A toy car's axles turn in bearings that hang under its wooden deck. Design that bearing; 200,000 are needed a year.

1. It is glued into a pocket in the deck's underside, 9.2 mm across the car, 20.2 mm along it and 1.5 mm deep. The cutter runs out into its four corners, so that a square-edged piece goes in.
2. The axle is a plated steel rod, 2 mm in diameter, running across the car. Its centre lies 15 mm below the deck's underside, midway along the pocket.
3. A wheel hub ends 5.3 mm outboard of the pocket's middle. About 0.8 mm must stay free there.
4. The floor is 33.5 mm below the deck's underside.
5. The axle pushes up with 22 N at worst, standing still. Running, it turns at up to 800 rpm under about 0.3 N.
6. A pupil must be able to thread the axle through by hand. Use is indoors, without oil.

At 0.3 N and 800 rpm, plain wood is bearing enough, so the block is pine with no bush. Its grain stands upright, and the axle's push runs along it. Over the 8.4 mm of full bore the worst load averages 22 / (2 × 8.4) = 1.3 MPa.

The section is 9 × 20 mm, which fills the pocket with 0.2 mm of play and leaves 0.8 mm to the hub. The block is crosscut to 22.5 mm: 1.5 mm in the pocket and 21 mm below the deck. That puts 6 mm of wood under the axle's centre and keeps the block 12.5 mm off the floor.

The hole is 2.5 mm, so the rod still turns freely if two blocks sit slightly out of line. Both mouths are countersunk to 3.1 mm to guide the rod in. The hole is drilled in a jig that locates on the glue face and one edge, because the axle's height is measured from that end.

The part in CadQuery (millimetres):

```python
"""Axle block, upright as on the car: z = 0 is its lower end, the deck's underside is at z = 21, and x runs across the car."""

import cadquery as cq

ARRIS = 0.3  # the long edges of the planed strips are eased
BLOCK_L = 20
BLOCK_T = 9
BLOCK_H = 21  # below the deck
AXLE_DROP = 15  # from the deck's underside
AXLE_HOLE = 2.5
AXLE_HOLE_MOUTH = 3.1
HOUSING_DEPTH = 1.5  # each block is let into the deck, which sets the end float and keeps the axles square


def strip(width, thickness, length):
    """A length of planed strip, its grain along z."""
    return cq.Workplane("XY").rect(width, thickness).extrude(length).edges("|Z").fillet(ARRIS)


block = strip(BLOCK_T, BLOCK_L, BLOCK_H + HOUSING_DEPTH)
for side in ("<X", ">X"):
    block = (
        block.faces(side)
        .workplane(origin=(0, 0, BLOCK_H - AXLE_DROP))
        .cskHole(AXLE_HOLE, AXLE_HOLE_MOUTH, 90)
    )

result = block
```
